We need the conductor that takes 1,600 A through the epoxy wall of a breaker pole. The wall is cast round it.

Datum is the flat face of a silver-plated aluminium bracket inside the pole, 56 mm wide at the upper terminal and 60 mm at the lower one. The contact arm outside has a round foot, 50 mm across, whose face lies 32 mm from the datum. An M16 screw on the common axis passes through the foot and into the bracket, and clamps everything together. The bracket must stay in its place when the arm is taken off.

The resin forms a boss at least 82 mm across, which ends 39 mm from the datum.

In a short circuit of 80 kA peak the neighbouring pole pushes the 200 mm arm sideways with about 2e-7 x 80,000²/0.21 x 0.2 = 1.2 kN. Half-way along, that bends the joint with 120 N m.

Two per pole, six per breaker: 6,000 a year. Joints have to stay good for the breaker's life, indoors at 40 °C.

Copper carries the current, and a round piece can be turned from bar: 56 mm across to match the narrower bracket, 32 mm long. It is silver plated, since both ends are bolted contact faces that mustn't oxidise.

A 17 mm hole lets the M16 screw through. Two M8 screws beside it hold the bracket when the arm is off. Their heads lie in counterbores 10 mm deep, 2 mm below the face, so the arm's foot sits flat. At 18.5 mm from the axis these counterbores leave 3 mm of copper toward the middle hole and 2.5 mm toward the rim.

A waist 1.5 mm deep with sloping flanks keys the piece into the resin lengthwise. Even there π/4 x (53² - 17² - 2 x 9²) = 1,850 mm² remain, or 0.9 A/mm². The diameter is therefore set by the joints and not by the current.

If the resin alone took the short-circuit bending, the push would act 100 + 16 = 116 mm from the middle of its grip. It would be pressed with 1,200 x 116 x 6/(56 x 32²) + 1,200/(56 x 32) = 15 MPa, which cast epoxy stands.

CAD program (CadQuery, mm):

```python
"""Terminal. y counts outward from the pole's axis; the bracket's face, the datum, lies at SEAT_Y."""

import cadquery as cq

SEAT_Y, TERMINAL_FACE, TERMINAL_D, TERMINAL_SCREW_X = 58, 90, 56, 18.5

TERMINAL_WAIST = [(TERMINAL_D / 2 - depth, y) for depth, y in ((0, 64), (1.5, 69), (1.5, 73), (0, 78))]  # keys it into the resin
TERMINAL_PROFILE = [(0, SEAT_Y), (TERMINAL_D / 2, SEAT_Y), *TERMINAL_WAIST, (TERMINAL_D / 2, TERMINAL_FACE), (0, TERMINAL_FACE)]
TERMINAL_SCREW_SEAT = TERMINAL_FACE - 10


def drill(diameter, start, end, centres=((0, 0),)):
    """Cylinders along y, to be cut from the terminal."""
    return (
        cq.Workplane("XZ", origin=(0, start, 0))
        .pushPoints(centres)
        .circle(diameter / 2)
        .extrude(start - end)
    )


def make_terminal():
    screws = [(-TERMINAL_SCREW_X, 0), (TERMINAL_SCREW_X, 0)]
    return (
        cq.Workplane("XY")
        .polyline(TERMINAL_PROFILE)
        .close()
        .revolve(360, (0, 0, 0), (0, 1, 0))
        .cut(drill(17, SEAT_Y, TERMINAL_FACE))
        .cut(drill(9, SEAT_Y, TERMINAL_FACE, screws))
        .cut(drill(14, TERMINAL_SCREW_SEAT, TERMINAL_FACE, screws))
    )


result = make_terminal()
```
